Two cables leave a motor through O-rings that sit in recesses in a flat metal face, and a plate is needed to keep those rings in. From the face's centre, which is 55 by 27 mm with 4 mm corners, the cables pass at 8.5 mm (13 ±0.4 mm across) and -9.5 mm (10 ±0.4 mm), and two M4 screws at ±23 mm, pressing with about 260 N each. A cable clamp lies on top; its two horns, each 3.8 by 3.2 mm, reach 2.2 mm down at ±17.5 mm across and 9.9 mm up, and must not touch the metal. It is hosed down and may reach 100 °C; 5,000 are needed a year.

The plate only has to be flat, stiff and free of corrosion between wet metal and the clamp, so it is moulded in glass-filled nylon.

Its outline matches the metal face. The thickness of 2.5 mm follows from the horns: they reach in 2.2 mm, so 0.3 mm is left before they could touch the face. They enter two windows with 0.3 mm of play all round and 0.6 mm corner radii, which leaves 1.7 mm of plate above them.

The cable holes are 13.6 and 10.6 mm. The thickest jacket still passes with 0.2 mm to spare, while the gap stays far too small for a 3 mm O-ring to creep out. The screws have 4.5 mm holes. The outer edge on the clamp's side has a 0.3 mm chamfer.

The model, in build123d:

```python
"""Seal plate."""

import math
from build123d import *

DRAFT = 1.5
CLEARANCE = {3: 3.4, 4: 4.5, 5: 5.5}
OUTLET_W = 55
OUTLET_H = 27
OUTLET_R = 4
SEAL_PLATE_T = 2.5
CLAMP_SCREW = 23
JAW_W = 31
SEAM = 0.2
WING_W, WING_H, WING_T, WING_Y, RAMP_ANGLE = 3, 4.5, 1.8, 5, 30  # wings inside the cable clamp, with sloping ramps; the horns' width and lower edge follow from them
GATE_ROOM = 0.8  # the clamp's horns are wider than its wings by this much
HORN_TOP = 11.5
HORN_PLAY = 0.3
CABLES = {"Power": (13, 10, 8.5, 33.5), "Feedback": (10, 7, -9.5, 31)}  # jacket, filler, place across the metal face, length
CABLE_PLAY = 0.6


def lean(height, angle=DRAFT):
    """How far a drafted wall moves over that height."""
    return height * math.tan(math.radians(angle))


def outlet_face():
    with BuildSketch() as face:
        RectangleRounded(OUTLET_W, OUTLET_H, OUTLET_R)
        with Locations((CLAMP_SCREW, 0), (-CLAMP_SCREW, 0)):
            Circle(CLEARANCE[4] / 2, mode=Mode.SUBTRACT)
    return face.sketch


def ramp(height):
    """How far up the clamp the ramps lie, at a height over the seal plate."""
    return WING_Y + WING_H / 2 + lean(WING_T - height, RAMP_ANGLE)


def horn_roots(play=0):
    """The plan of the clamp plate's two horns, or with play that of their windows."""
    width, depth = WING_W + GATE_ROOM, HORN_TOP - ramp(0)
    with BuildSketch() as roots:
        with Locations((0, HORN_TOP - depth / 2)), GridLocations(JAW_W + SEAM + width, 0, 2, 1):
            Rectangle(width + 2 * play, depth + 2 * play)
        if play:
            fillet(roots.vertices(), 2 * play)
    return roots.sketch


with BuildPart() as plate:
    extrude(outlet_face(), SEAL_PLATE_T)
    chamfer(plate.faces().sort_by(Axis.Z)[-1].outer_wire().edges(), 0.3)
    extrude(horn_roots(HORN_PLAY), SEAL_PLATE_T, mode=Mode.SUBTRACT)
    for d, _, across, _ in CABLES.values():
        with Locations((across, 0)):
            Hole((d + CABLE_PLAY) / 2)

result = plate.part
```
